Visitors should see a smooth gown, not wheels. This is the front half of the cover round a reception robot's base; heights are from the floor, radii from its upright axis.

- Inside it, castors sweep out to a radius of 292 mm, up to 75 mm high. A base plate of 280 mm radius lies at 130 to 138 mm.
- The hip above ends in an arc that dips at the front: seen from ahead, 129 mm in radius about a point 815 mm high. A lip of the hip, about 102 mm in radius at 686 mm high, steadies the cover's top from inside.
- A rear half meets it on the robot's centre plane.
- A kick band, rolled from 3 mm sheet, is bonded round the outside of the foot, flush with the hem. Its wavy upper edge runs between 120 and 172 mm.
- Four brackets, bonded inside the foot, fork over the base plate's rim. They carry the cover and back the hem against kicks.
- Three ultrasonic sensors with 18.8 mm bodies look out square to the surface: one dead ahead at 278 mm, and two at 22.5 degrees to either side at 230 mm.
- It passes 10 mm sills and takes kicks.
- 24 a year; the look may change after the first sites.

A cover nearly 600 mm wide and 700 high is slow to print, and 24 a year are far too few for an injection mould. I vacuum form it from ABS, which stands kicks and takes paint, over one form that is cheap to replace when the look changes.

The wall is 2.8 mm. The foot is upright at a radius of 298 mm, so the inside lies at 295 and clears the castors by about 3 mm. Above 146 mm the outline sweeps in to the hip. A half bell has no undercut, so it lifts straight off the form.

The hem stops 25 mm above the floor, over any 10 mm sill. The top edge is milled to an arc of 131 mm, an even 2 mm from the hip's edge, and the lip behind closes the view through that gap. The side edges stop 0.15 mm short of the centre plane.

The sensor holes are drilled square to the skin after trimming, each 19 mm across.

The model, in CadQuery:

```python
"""Skirt front."""

import math
import cadquery as cq

SEAM = 0.3  # gap between covers
HEM_R, HEM_Z, BAND_Z = 298, 25, 146  # it is upright behind the hem band, which is rolled from sheet
SKIRT = [(HEM_R, BAND_Z), (294, 205), (275, 300), (243, 400), (196, 500), (148, 595), (107.5, 686), (86, 738)]  # radius, height
SKIRT_WALL, SKIRT_TOP, SKIRT_LEAN = 2.8, SKIRT[-1][1], 22  # the lean is at its top
SONARS = [(0, 278), (-22.5, 230), (22.5, 230)]  # angle from the front, height
SONAR_D = 19
SCALLOP_Z, SCALLOP_R = 686, 129  # the hip's lower edge, which dips into the skirt
SKIRT_GAP = 2


def skirt_line(out=0):
    """The skirt's meridian above the hem band in (radius, height), moved out along its normal, and run on past the top edge."""
    lean = math.radians(90 + SKIRT_LEAN)
    curve = cq.Workplane("XZ").spline(SKIRT, tangents=[(0, 1), (math.cos(lean), math.sin(lean))]).val()
    spots = [(curve.positionAt(k / 24), curve.tangentAt(k / 24)) for k in range(25)]
    spots.append((spots[-1][0] + spots[-1][1] * 30, spots[-1][1]))
    points = [(p.x + t.z * out, p.z - t.x * out) for p, t in spots]
    return cq.Workplane("XZ").spline(points, tangents=[(t.x, t.z) for _, t in (spots[0], spots[-1])])


def on_skirt(z):
    """The plane that touches the skirt at the front at that height."""
    curve, low, high = skirt_line().val(), 0, 1
    for _ in range(30):
        middle = (low + high) / 2
        if curve.positionAt(middle).z < z:
            low = middle
        else:
            high = middle
    p, t = curve.positionAt(low), curve.tangentAt(low)
    return cq.Plane(origin=(0, -p.x, z), xDir=(1, 0, 0), normal=(0, -t.z, -t.x))


def bell(out=0):
    """The solid inside the skirt's skin, or inside a surface that far out of it."""
    return (
        skirt_line(out)
        .hLineTo(0)
        .vLineTo(HEM_Z - 30)
        .hLineTo(HEM_R + out)
        .close()
        .revolve(360, (0, 0), (0, 1))
    )


# The cylinder on which hip and skirt meet
scallop = (
    cq.Workplane("XZ")
    .center(0, SCALLOP_Z + SCALLOP_R)
    .circle(SCALLOP_R + SKIRT_GAP)
    .extrude(200, both=True)
)

# The front half as it is formed and trimmed
front_half = cq.Workplane(origin=(0, -(200 + SEAM / 2), HEM_Z)).box(
    800, 400, SKIRT_TOP - HEM_Z, centered=(True, True, False)
)
part = bell().cut(bell(-SKIRT_WALL)).intersect(front_half).cut(scallop)

for angle, z in SONARS:
    sonar = cq.Workplane(on_skirt(z)).workplane(offset=5).circle(SONAR_D / 2).extrude(-15)
    part = part.cut(sonar.rotate((0, 0, 0), (0, 0, 1), angle))

result = part
```
